This upright wall separates two neighbouring bays of a laboratory instrument and holds a 5 x 35 mm steel pin on which the locking handles of both bays pull; 1,200 are needed a year. Measured from the wall's middle plane, the bay floor and the face of the central spine, the pin crosses the middle plane 145 mm out and 40 mm up, the 3 mm thick handles run 14 to 17 mm to each side, their 9 mm pivot heads reach in to 11.6 mm at 40 mm height while sliding from 159 to 189 mm out, and plastic frames come within 8 mm above 57 mm height. The floor has captive M4 nuts 8.5 mm to one side at 124 mm out and 8.5 mm to the other at 34 mm out, a 15 mm wide trim cap sits 68 mm up, the wall may reach 175 mm out, and a jammed unit can load either pin end with 300 N.

The pin needs a long bore, yet a solid wall that wide would sink in moulding. So this is an I-section in PC-ABS: a 3 mm web with a 3 mm rim all round, 26 mm wide, parted through the web. It leaves 1 mm to the handles.

A boss on each side of the web gives the pin 22 mm of bore. With 300 N acting 15.5 mm from the middle plane, the peak pressure at the bore's mouth is 300/110 + 6 x 4,650/2,420 = 14 MPa, well under the plastic's strength.

Alone, though, the web would be too weak round the boss: the same 4,650 N mm would bend it to about 6 x 4,650/(2π x 6.5 x 3²) = 76 MPa at the foot of the boss's radius, and PC-ABS yields near 55 MPa. So each side of the web has 2 mm thick ribs at pin height, from the boss to both upright rims, standing 11 mm from the middle plane; they take the moment at 6 x 4,650/(2 x 22²) = 29 MPa and clear the pivot heads by 0.6 mm.

Above 56 mm the wall narrows to 14 mm, so the frames pass. The outer rim has a 2 mm deep notch at pin height, which lets the handle pivots slide out. One M4 screw stands on each side of the web, in holes drilled through the lower rim. The ribs pass over both screws, so these are tightened with a ball-ended key that leans out by about 10 degrees. Web roots have only 1 mm radii, and the ribs' feet 0.5 mm bevels, because more would leave sink marks.

The model, in FreeCAD:

```python
"""Divider. x = 0 is the wall's middle plane, the bay floor is at z = 85 and the spine's face at y = -66; outward is -y."""

import math
import FreeCAD as App
import Part
from FreeCAD import Vector

HALF_W = 235
DECK_Z = 85
LIP_Z = 153
TOP_Z = 160
SPINE_W = 66
BAY_Y = 147
HEAVY = 3
DRAFT = 1
M4_CLEAR = 4.5


def pair(a, b):
    return [(-a, b), (a, b)]


DIVIDER_W, DIVIDER_SCREWS = 13, [(8.5, -190), (-8.5, -100)]
FRAME_Z = 142
HANDLE_AT = (-78, 125)
CAM_R = 14
PIN_D = 5
LOCK_PINS = pair(BAY_Y - HANDLE_AT[0] - CAM_R, HANDLE_AT[1])


def outline(x, y, z, r=0):
    """Rectangle in y and z, with corners of radius r."""
    if not r:
        corners = [(y[0], z[0]), (y[1], z[0]), (y[1], z[1]), (y[0], z[1])]
        return Part.makePolygon([Vector(x, *p) for p in corners + corners[:1]])
    centres = [(y[1] - r, z[1] - r), (y[0] + r, z[1] - r), (y[0] + r, z[0] + r), (y[1] - r, z[0] + r)]
    arcs = []
    for i, (cy, cz) in enumerate(centres):
        angles = [math.radians(90 * i + a) for a in (0, 45, 90)]
        arcs.append([Vector(x, cy + r * math.cos(a), cz + r * math.sin(a)) for a in angles])
    edges = []
    for i, arc in enumerate(arcs):
        edges.append(Part.Arc(*arc).toShape())
        edges.append(Part.makeLine(arc[2], arcs[(i + 1) % 4][0]))
    return Part.Wire(edges)


def span(x, y, z, depth, taper, r=0):
    """A pad from y[0] to y[1] and from z[0] to z[1] that narrows away from x."""
    inset = abs(depth) * math.tan(math.radians(taper))
    end = outline(
        x + depth,
        (y[0] + inset, y[1] - inset),
        (z[0] + inset, z[1] - inset),
        r - inset if r else 0,
    )
    return Part.makeLoft([outline(x, y, z, r), end], True, True)


def divider_moulding():
    y, z, pin = (-HALF_W, -SPINE_W - 0.5), (DECK_Z, LIP_Z), Vector(0, *LOCK_PINS[0])
    along_x = Vector(1, 0, 0)
    floor_x = HEAVY / 2

    half = span(0, y, z, DIVIDER_W, 0.6)
    half = half.cut(span(DIVIDER_W, (y[0] + HEAVY, y[1] - HEAVY), (z[0] + HEAVY, z[1] - HEAVY), floor_x - DIVIDER_W, 0.6, r=1.5))
    half = half.cut(span(DIVIDER_W, (-240, -60), (FRAME_Z - 1, TOP_Z), -6, 2))  # the top frames pass here
    half = half.cut(span(DIVIDER_W, (-HALF_W - 6, -HALF_W + 6), (HANDLE_AT[1] - 6, HANDLE_AT[1] + 6), -2, 2))  # and the handle's pivots here

    tip = 11 / 2 - 11 * math.tan(math.radians(DRAFT))
    half = half.fuse(Part.makeCone(11 / 2, tip, 11, pin, along_x)).removeSplitter()

    floor_edges = [e for e in half.Edges if abs(e.CenterOfMass.x - floor_x) < 0.01]
    half = half.makeFillet(HEAVY / 3, floor_edges)  # on both sides of the web, where more would sink
    rib = [(1, 2.1), (2, 1.1), (11, 1)]  # x and half the thickness, from a bevelled foot in the web
    section = [Vector(x, y[0] + HEAVY / 2, pin.z + t) for x, t in rib + [(x, -t) for x, t in reversed(rib)]]
    ribs = Part.Face(Part.makePolygon(section + section[:1])).extrude(Vector(0, y[1] - y[0] - HEAVY, 0))
    half = half.fuse(ribs)  # from rim to rim through the boss, so that a jammed handle can't bend the web
    half = half.cut(Part.makeCylinder((PIN_D - 0.05) / 2, 11, pin, along_x))
    return half.fuse(half.mirror(Vector(0, 0, 0), along_x)).removeSplitter()


divider = divider_moulding()
for x, y in DIVIDER_SCREWS:
    divider = divider.cut(Part.makeCylinder(M4_CLEAR / 2, 4, Vector(x, y, DECK_Z)))

result = divider
Part.show(result)
```
